At each end of a rover's cross beam an arm runs forward at a right angle and carries one side of the scoop. The joint has one screw in the arm's end. We want a piece on top that keeps the corner square and helps against the arm's droop.

Beam and arm are 20 mm T-slot bars with flush top faces, and take M5 screws in slot nuts along their middle lines. Datum is the crossing of those two lines. The arm's root face is 10 mm ahead of it, and the beam runs on inward. A cable tie goes round the arm 83 mm ahead, so stay short of that.

In the load test the joint sees 41 N m downward. With the arm's lower edge as fulcrum, that is up to 2 kN of pull along the top face. Two a year, one for each hand.

The pull lies in the plane of the two top faces, so a flat plate does the job. It is laser-cut from 3 mm 6061-T6 and tumbled. With no bend or countersink, it can be turned over for the other hand.

Four M5 holes of 5.5 mm set the shape. One is at the crossing, two are at 20 and 40 mm along the beam, and one is 48 mm along the arm. The long leg puts the arm's screw well past the joint, and the spread along the beam resists turning.

The outline is the triangle of the outer holes, grown by 11 mm all round. That leaves 8 mm of metal beside each hole and rounds every corner. It ends 59 mm along the arm, clear of the cable tie.

At the arm's hole the plate is 25 mm wide, less 5.5, by 3 mm. If it carried the whole 2 kN, the stress would be about 34 MPa.

The grip on the arm gives way long before the plate. The arm's slot runs along the pull, so its one nut holds by friction alone. An M5 screw tightened to 5 N m clamps with about 5 kN, and at a friction of 0.2 the plate slips at about 1 kN. That takes 20 of the 41 N m. The other 21 N m fall to the M5 screw in the arm's end, 10 mm above the fulcrum: 2.1 kN, well within its own 5 kN of clamping. So the plate helps against droop, but can't replace that screw, and both must be tightened to 5 N m.

The part in FreeCAD (millimetres):

```python
"""Gusset."""

import FreeCAD as App
import Part
from FreeCAD import Vector

CLEAR = {2.5: 2.9, 3: 3.4, 4: 4.5, 5: 5.5, 6: 6.6}  # clearance holes
SHEET = 3
GUSSET_HOLES, GUSSET_R = [(0, 0), (0, 20), (0, 40), (48, 0)], 11


def holes(d, points):
    return [Part.makeCylinder(d / 2, SHEET, Vector(x, y, 0)) for x, y in points]


along, across = map(max, zip(*GUSSET_HOLES))
triangle = Part.makePolygon(
    [Vector(0, 0, 0), Vector(along, 0, 0), Vector(0, across, 0), Vector(0, 0, 0)]
)
profile = Part.Face(triangle).makeOffset2D(GUSSET_R)
part = profile.extrude(Vector(0, 0, SHEET))
part = part.cut(holes(CLEAR[5], GUSSET_HOLES))

result = part
Part.show(result)
```
